This part sets a pipette's dose: its stop face, the datum here, ends the upward travel of a 7.2 mm collar on a 4 mm rod pressed up by 5.2 N. It screws into the handle's M20 × 0.75 thread, which runs from a web at −6 mm to +3 mm, and must be adjustable one turn each way and no further down; above the thread the well is smooth, 20.3 mm across at +19 mm, and a 17.5 × 1.5 mm O-ring there must hold the setting. It also guides a plunger stem, which tapers downward from 11 mm to 10.7 mm and ends in an 8 mm hub that sinks to +4 mm, and is turned from above by a key with two opposite prongs, 3 mm wide, between 7.2 and 9.6 mm radius. We need 20,000 yearly.

One acetal moulding does the stopping, guiding and adjusting. Split halves form the thread and groove, and end cores form the bore and stop face.

The threaded skirt hangs 5.25 mm below the stop face. The web is 6 mm below, so the skirt lands after 0.75 mm, which is exactly one turn. A 4.5 mm hole passes the rod and its knurl but not the collar.

The bore starts at 11 mm on a 2 mm floor and widens with draft to 11.4 mm at the top, 24 mm up. Between thread and head the body narrows to a 15 mm tube to keep the wall near 2 mm.

The head's groove is 17.7 mm in diameter. It leaves the O-ring a gap of 1.30 mm, a 13% squeeze. Four notches, 3.4 mm wide and 2 mm deep, let the key take a new hold every quarter turn.

CAD program (build123d, mm):

```python
"""Calibration sleeve. The upper stop lies on z = 0. A threaded skirt hangs below it; the tube above guides the stem, and its head closes the well."""

import math
from build123d import *

DRAFT = 0.55  # degrees, on the long faces that a core or a mould half slides along
SLOPE = math.tan(math.radians(DRAFT))
STROKE = 6.5
TRIM = 360  # degrees each way on the calibration sleeve: 11.5% of the dose, of which the air cushion takes about 3%
HANDLE_Z = 91.5
WEB_Z = 90
WEB_T = 2.5
TRIM_THREAD = 20
TRIM_PITCH = 0.75
STEM_D = 11
COLLAR_T = 2
TRIM_H, TRIM_WALL, TRIM_HOLE = 24, 2, 4.5  # the hole passes the rod's knurl
NOTCH_R, NOTCH_W, NOTCH_H = 7, 3.4, 2
FRICTION_Z = 19
FRICTION_D = 17.7
FRICTION_W = 2.1
FIRST_STOP_Z = HANDLE_Z + WEB_Z
TRIM_Z = FIRST_STOP_Z + STROKE + COLLAR_T
TRIM_TRAVEL = TRIM_PITCH * TRIM / 360
TRIM_SKIRT = TRIM_Z - TRIM_TRAVEL - FIRST_STOP_Z - WEB_T  # it lands on the web at the smallest dose


def half_section(*points, plane=Plane.XZ):
    """A section on an upright plane through (across, z) points; a third number rounds that corner."""
    with BuildSketch(plane) as section:
        Polygon(*[point[:2] for point in points], align=None)
        for x, z, radius in (point for point in points if len(point) == 3):
            fillet(section.vertices().sort_by_distance((x, z, 0))[0], radius)
    return section.sketch


r, bore, tube = TRIM_THREAD / 2, STEM_D / 2, STEM_D / 2 + TRIM_WALL
low, high = FRICTION_Z - FRICTION_W / 2, FRICTION_Z + FRICTION_W / 2
with BuildPart() as sleeve:
    revolve(half_section(
        (TRIM_HOLE / 2, 0), (r - TRIM_WALL - TRIM_SKIRT * SLOPE, 0, 0.6), (r - TRIM_WALL, -TRIM_SKIRT), (r - 0.5, -TRIM_SKIRT), (r, 0.5 - TRIM_SKIRT),
        (r, TRIM_WALL), (tube, TRIM_WALL + 0.5, 0.8), (tube, low - TRIM_WALL, 0.8), (r, low - TRIM_WALL / 2), (r, low),
        (FRICTION_D / 2, low, 0.3), (FRICTION_D / 2, high, 0.3), (r, high), (r, TRIM_H),
        (bore + (TRIM_H - TRIM_WALL) * SLOPE, TRIM_H), (bore, TRIM_WALL, 0.8), (TRIM_HOLE / 2, TRIM_WALL)), Axis.Z)
    # Four notches take the service key's prongs
    with BuildSketch(Plane.XY.offset(TRIM_H)):
        with PolarLocations(NOTCH_R, 4, 45):
            Rectangle(r, NOTCH_W, align=(Align.MIN, Align.CENTER))
    extrude(amount=-NOTCH_H, mode=Mode.SUBTRACT)

result = sleeve.part
```
